Work held between centres is turned through a dog clamped on it, and this part carries the turning force from the head's centre out to the dog. It sits on a cylinder of the centre, 19.98 mm in diameter and 20 mm long, against a shoulder at the back. Midway along is a flat 10 mm wide, 9 mm from the axis.

A drive pin with an M8 shank and a 24 mm head must be adjustable to dogs whose tails lie 40 to 55 mm from the axis. The torque is 15 N m, so the pin sees up to 375 N. The bed is 150 mm below the axis. Expect frequent refitting by hand, with oil and chips about; yearly quantity 200.

I make this as a flat bar, because only one arm has to reach the pin and a full disc would add weight for nothing. It is milled from C45, 146 x 44 x 20 mm, and chromed. The thickness equals the length of the centre's cylinder.

A 20 mm bore locates the bar. Its play on the centre is only 0.02 mm, which 0.01 mm of chrome on each wall would fill, so the bore is reamed to 20 H7 and plugged while the bar is chromed. An M8 thread from one long edge leads a clamp screw onto the centre's flat, with 11.5 mm of metal to hold the thread below its chamfer. The flat keeps the bar from creeping round: at 4 mm from the screw's middle to its edge, 15 N m asks for 3.75 kN, which an M8 screw can give.

The pin slides in an 8.5 mm slot between 36 and 60 mm radius, covering all the dogs. Across the bore, the bending stress is only about 3 MPa, so the bar is stiff. Its corners sweep 76 mm radius, well above the bed. An 8.5 mm hole is drilled in the other arm, 58 mm out.

The edges round both faces and the rims of the holes are chamfered 0.5 mm before the bar is chromed. Left sharp, they can cut the hand that refits it.

The part in build123d (millimetres):

```python
"""Driver bar."""

from build123d import *

CUT = Mode.SUBTRACT
POINT_D = 20
DRIVER = (146, 44, 20)
DRIVER_HOLE = -58
DRIVER_SLOT = (48, 24)
DRIVER_BREAK = 0.5  # on the edges that a hand meets


def facing(at, way, x_dir=None):
    """A place whose z points that way."""
    return Location(Plane(origin=at, x_dir=x_dir, z_dir=way))


def driver_outline():
    with BuildSketch() as s:
        RectangleRounded(*DRIVER[:2], 1.5)
    return s.sketch


def driver_slot():
    with BuildSketch() as s, Locations((DRIVER_SLOT[0], 0)):
        SlotCenterToCenter(DRIVER_SLOT[1], 8.5)
    return s.sketch


with BuildPart() as p:
    extrude(driver_outline(), DRIVER[2])
    Hole(POINT_D / 2)
    with Locations((DRIVER_HOLE, 0)):
        Hole(4.25)
    extrude(driver_slot(), DRIVER[2], mode=CUT)
    with Locations(facing((0, -DRIVER[1] / 2, DRIVER[2] / 2), (0, -1, 0))):
        Hole(4, DRIVER[1] / 2)
    # Both faces with their holes, and the mouth of the clamp screw's hole
    rims = p.faces().filter_by(Axis.Z).edges() + p.faces().sort_by(Axis.Y)[0].inner_wires().edges()
    chamfer(rims, DRIVER_BREAK)

result = p.part
```
